A flat hand-held remote has six keys over six small dome switches. Design the part that the thumb presses. Heights are from the remote's underside, positions from its middle.

- Circuit board: top at z 6.8. Switches at x 21, −3 and −27, y ±7. Each is 0.8 high, lies within a 7.5 mm circle and has its dome in the middle.
- Front panel: from z 8.3 to 9.5, with Ø9 holes over the switches.
- Room between board and panel: x ±40.5, y ±14.5.
- A key must be felt above the panel, must not rattle, and must not hold its switch down at rest.
- Sweat and dust should stay off the board.

One piece of silicone can be key, return spring and dust seal together. The mat fills the 1.5 mm between board and panel with a rim 1.5 wide, so it is held all round without fasteners. Inside the rim it thins to a 0.5 mm skin that lets each key move by itself.

The keys are Ø8.5 in the Ø9 holes and stand 0.7 mm above the panel. They taper by 3° and have rounded tops, so they don't catch on the holes' edges.

Under each key a Ø7.6 pocket leaves 0.5 mm above the switch. A Ø2 pip in its middle ends 0.25 mm above the dome. At rest nothing touches. Pressed, the pip meets the dome first and still has 0.25 mm to work it before the pocket's roof lands on the switch.

The model, in CadQuery:

```python
"""Key mat."""

import cadquery as cq


def mirrored(*places):
    return [(x, side * y) for x, y in places for side in (1, -1)]


REMOTE_HIGH = 9.5
REMOTE_WALL = 1.2
KEY_D, KEYS = 8.5, mirrored((21, 7), (-3, 7), (-27, 7))
REMOTE_BOARD_THICK = 0.8
Z_REMOTE_BOARD = 6
SWITCH_HIGH = 0.8


def inset(box, by):
    return box[0] + by, box[1] - by, box[2] + by, box[3] - by


def block(box, z0, z1, r):
    return (
        cq.Workplane("XY", origin=((box[0] + box[1]) / 2, (box[2] + box[3]) / 2, z0))
        .rect(box[1] - box[0], box[3] - box[2])
        .extrude(z1 - z0)
        .edges("|Z")
        .fillet(r)
    )


def pegs(places, d, z0, z1, draft=0.0):
    """Bosses, or cored holes: d across at z0, narrowing toward z1 if drafted."""
    return (
        cq.Workplane("XY", origin=(0, 0, z0))
        .pushPoints(places)
        .circle(d / 2)
        .extrude(z1 - z0, taper=draft)
    )


Z_REMOTE_FACE = REMOTE_HIGH - REMOTE_WALL
KEY_MAT = (-36, 30, -13.8, 13.8)
KEY_PIP = 2
KEY_POCKET = 7.6

board = Z_REMOTE_BOARD + REMOTE_BOARD_THICK
keys = (
    block(KEY_MAT, board, Z_REMOTE_FACE, 2)
    .cut(block(inset(KEY_MAT, 1.5), board, Z_REMOTE_FACE - 0.5, 1))
    .union(pegs(KEYS, KEY_D, Z_REMOTE_FACE, REMOTE_HIGH + 0.7, 3))
    .faces(">Z")
    .edges()
    .fillet(0.5)
)
# Under each key a pocket clears the switch's frame, and a pip stands 0.25 over its dome
keys = keys.cut(pegs(KEYS, KEY_POCKET, board, Z_REMOTE_FACE - 0.2)).union(
    pegs(KEYS, KEY_PIP, board + SWITCH_HIGH + 0.25, Z_REMOTE_FACE)
)

result = keys
```
